This fitting joins a drone's landing leg to the runner it stands on. Heights are along the leg, from the runner's axis.

- Leg: tube, 27 mm outside, 1 mm wall; its end sits 12 mm up. It must come out with a hand tool, and one should be able to see that it has gone in to within a few millimetres.
- Runner: laminate tube, 17 mm outside, 1 mm wall, 490 mm long with a foot at each end, passing straight through at 90° to the leg, which meets it at the middle. It stays in for good.
- The leg leans 24° from plumb, across the runner.
- Rubber feet hold the runner's axis 14.8 mm above flat ground. The fitting must stay clear of it.
- Standing, loaded: 40 N upward.
- Hard landing: 100 N upward.
- Grit, damp, knocks.
- 6,000 a year.

Two crossing sockets at 6,000 a year make a moulding. Glass-filled nylon takes the knocks; three slides form the hollows.

The leg's socket is 27 mm in bore and 22 mm deep, in a 31 mm body, so the wall is 2 mm. A slit 1.6 mm wide at the mouth and one M2.5 screw across two ears clamp the leg. The screw's thread is cut straight into the second ear, 5 mm long. The leg stands on a ledge, and a small slot that starts 3 mm above it shows whether the leg has gone in.

The runner's bore is 17.2 mm, with 0.2 mm for adhesive, and widens slightly toward both ends so that its core draws out.

Below the runner the body narrows to a rounded keel, 11 mm under the axis. Its corners are rounded to 10 mm, about centres 1 mm under the axis and 0.5 mm to each side. Tilted by 24° it therefore reaches 10 + 0.5 sin 24° + 1 cos 24° = 11.1 mm down, 3.7 mm short of the ground while the runner is straight. Under the aircraft's weight a laminate runner would bend by about 6 mm, so on hard, flat ground the keel would touch and this demand would be missed, by about 2 mm at rest and by more in a hard landing. A thinner keel is no cure: under 100 N such a runner bends by about 15 mm, and its own underside is only 6.3 mm off the ground. The runner's designer is therefore asked for an aluminium tube of the same size, roughened at the middle for the adhesive. Ten times as stiff, it bends by about 0.6 mm at rest and 1.5 mm under 100 N, which leaves the keel 3.7 - 1.5 = 2.2 mm clear. It weighs 67 g, about 33 g more than laminate. The demand is met only with that runner; the fitting's bore suits it as it is.

The model, in CadQuery:

```python
"""Skid tee."""

import cadquery as cq

FREE = {2.5: 2.7, 3: 3.2, 4: 4.2}
BOND = 0.2  # play of a bonded seat, on the diameter
TUBE_D = 27
SOCKET_D = 31
LEG_L = 379
LEG_END = 367
TEE_MOUTH, TEE_D = 34, 22
SKID_D = 17  # asked for in aluminium: a laminate runner bends until the keel touches the ground

SOCKET_R = SOCKET_D / 2
SLIT = 1.6
CLAMP_EAR = 5.8


def clamp_holes(middle):
    """A clearance hole in the first ear of a slit clamp and a thread in the second."""
    x, y, z = middle
    clearance = cq.Workplane("YZ", origin=(x - CLAMP_EAR, y, z)).circle(FREE[2.5] / 2).extrude(CLAMP_EAR - 0.6)
    thread = cq.Workplane("YZ", origin=middle).circle(2.5 / 2).extrude(CLAMP_EAR)
    return [clearance, thread]


TEE_CLAMP = (0, 18, TEE_MOUTH - 3.5)


def tee_hollows():
    """The leg's slit socket, the skid's seat, and a sight slot for the end of the leg."""
    floor, seat = LEG_L - LEG_END, (SKID_D + BOND) / 2
    socket = (
        cq.Workplane("XZ")
        .polyline([
            (0, 4),
            (9, 4),
            (12, floor),
            (TUBE_D / 2, floor),
            (TUBE_D / 2, TEE_MOUTH - 0.5),
            (TUBE_D / 2 + 0.5, TEE_MOUTH),
            (0, TEE_MOUTH),
        ])
        .close()
        .revolve(360, (0, 0, 0), (0, 1, 0))
    )
    slit = (
        cq.Workplane("XZ")
        .polyline([(-SLIT / 2, TEE_MOUTH), (SLIT / 2, TEE_MOUTH), (0.6, floor + 5), (-0.6, floor + 5)])
        .close()
        .extrude(-25)
    )
    skid = (
        cq.Workplane("XY")
        .polyline([(0, -24), (seat + 0.24, -24), (seat, 0), (seat + 0.24, 24), (0, 24)])
        .close()
        .revolve(360, (0, 0, 0), (0, 1, 0))
    )
    sight = (
        cq.Workplane("XZ", origin=(0, 3 - SOCKET_R, floor + 7))
        .slot2D(8, 2.4, 90)
        .extrude(6)
    )
    return [socket.union(slit), skid, sight]


drilled = True

floor = LEG_L - LEG_END
flanks = (
    cq.Sketch()
    .polygon([
        (-SOCKET_R - 1, TEE_MOUTH),
        (-SOCKET_R - 1, floor + 2),
        (-7.5, -TEE_D / 2),
        (7.5, -TEE_D / 2),
        (SOCKET_R + 1, floor + 2),
        (SOCKET_R + 1, TEE_MOUTH),
        (-SOCKET_R - 1, TEE_MOUTH),
    ])
    .vertices("<Y")
    .fillet(10)
    .reset()
)
ear = (
    cq.Sketch()
    .polygon([
        (13, TEE_MOUTH - 6.6),
        (21.2, TEE_MOUTH - 6.6),
        (21.2, TEE_MOUTH - 0.4),
        (13, TEE_MOUTH - 0.4),
        (13, TEE_MOUTH - 6.6),
    ])
    .vertices(">X")
    .fillet(2)
    .reset()
)

part = (
    cq.Workplane("XY", origin=(0, 0, -TEE_D / 2))
    .circle(SOCKET_R)
    .extrude(TEE_MOUTH + TEE_D / 2)
    .intersect(cq.Workplane("XZ").placeSketch(flanks).extrude(SOCKET_D, both=True))
    .union(
        cq.Workplane("YZ")
        .placeSketch(ear)
        .extrude(CLAMP_EAR, taper=1)
        .mirror("YZ", union=True)
    )
)
for hollow in tee_hollows():
    part = part.cut(hollow)
if drilled:
    for hole in clamp_holes(TEE_CLAMP):
        part = part.cut(hole)

result = part
```
